- Holds a mixer's motor and pinion unit behind the yoke.
- Datum: the centre of the yoke's hub, 95 mm across; x runs along the yoke, y to the back. A 42 mm yoke tube runs from the hub towards −x.
- Pinion unit: a 55 mm housing at (−71.0, 167.2), with M8 screws at (−24.9, 186.7) and (−117.0, 147.6). It shifts 2 mm each way along the line from the hub, and must slide out away from the hub for belt changes.
- Motor carrier: lies on the top face, with M8 screws at (−9, 150) and (39, 150) that shift 15 mm each way in x. Its post hangs down with its near side at x = 84.
- Loads: 1,680 N at the pinion; a motor unit of 12 kg at x = 200.
- Slurry, vibration. 1,500 a year.

All the interfaces lie in one plane, so one flat plate does the job. It is laser cut from 12 mm S235 and welded to the hub along a 47.5 mm radius and to the yoke tube along the edge at y = 21 mm.

The pinion unit needs a way out, so its opening is a U, 66 mm wide and open away from the hub. That leaves 5.5 mm on each side of the housing. The two M8 holes beside it are tapped in the plate, where 12 mm gives one and a half diameters of thread and no nut has to be held. They are drilled in a jig, as they place the pinion.

The motor's screws pass through two slots, 9 mm wide, with 30 mm of travel. The plate ends at x = 68 mm, so the motor's post still clears it by 1 mm when it is slid fully in. A window between hub and slots saves weight. The threads are masked for painting.

CAD program (CadQuery, mm):

```python
"""Drive bracket."""

import cadquery as cq

PIPE_D = 42
HEAVY = 12
M8_CLEAR = 9
HUB_D = 95
MODULE = 2
RING_TEETH = 168
PINION_TEETH = 13
PINION_SHIFT = 0.3
PINION_ANGLE = 113
CENTRES = MODULE * ((RING_TEETH + PINION_TEETH) / 2 + PINION_SHIFT)
EAR_Y = 50
EAR_R = 16
NOTCH_W = 66
SLIDE_BOLT_X, SLIDE_BOLT_Y, BELT_TRAVEL = (-9, 39), 150, 30  # slots in the bracket: 15 in to fit the belt, 15 out to take it up
BRACKET_EDGE = [(10, 172), (68, 168), (68, 100), (30, PIPE_D / 2), (-165, PIPE_D / 2)]
BRACKET_WINDOW = [(-40, 62), (18, 62), (38, 115), (-25, 115)]
PINION = cq.Plane(cq.Location((0, 0, 0), (0, 0, 1), PINION_ANGLE) * cq.Location((CENTRES, 0, 0)))
EARS = [(0, y) for y in (-EAR_Y, EAR_Y)]

corners = [PINION.toWorldCoords((EAR_R, side * (EAR_Y + EAR_R))).toTuple()[:2] for side in (1, -1)]

plate = (
    cq.Workplane("XY")
    .polyline(corners + BRACKET_EDGE)
    .close()
    .extrude(HEAVY)
    .edges("|Z")
    .edges(cq.selectors.BoxSelector((-200, PIPE_D, -1), (200, 2 * CENTRES, HEAVY + 1)))
    .fillet(12)
)
hub = cq.Workplane("XY").circle(HUB_D / 2).extrude(HEAVY)
window = cq.Workplane("XY").polyline(BRACKET_WINDOW).close().extrude(HEAVY).edges("|Z").fillet(8)
notch = cq.Workplane(PINION).center(EAR_R, 0).slot2D(2 * EAR_R + NOTCH_W, NOTCH_W).extrude(HEAVY)
slide_slots = (
    cq.Workplane("XY")
    .pushPoints([(x, SLIDE_BOLT_Y) for x in SLIDE_BOLT_X])
    .slot2D(BELT_TRAVEL + M8_CLEAR, M8_CLEAR)
    .extrude(HEAVY)
)
ear_holes = cq.Workplane(PINION).pushPoints(EARS).circle(4).extrude(HEAVY)  # tapped M8

result = plate.cut(hub).cut(window).cut(notch).cut(slide_slots).cut(ear_holes)
```
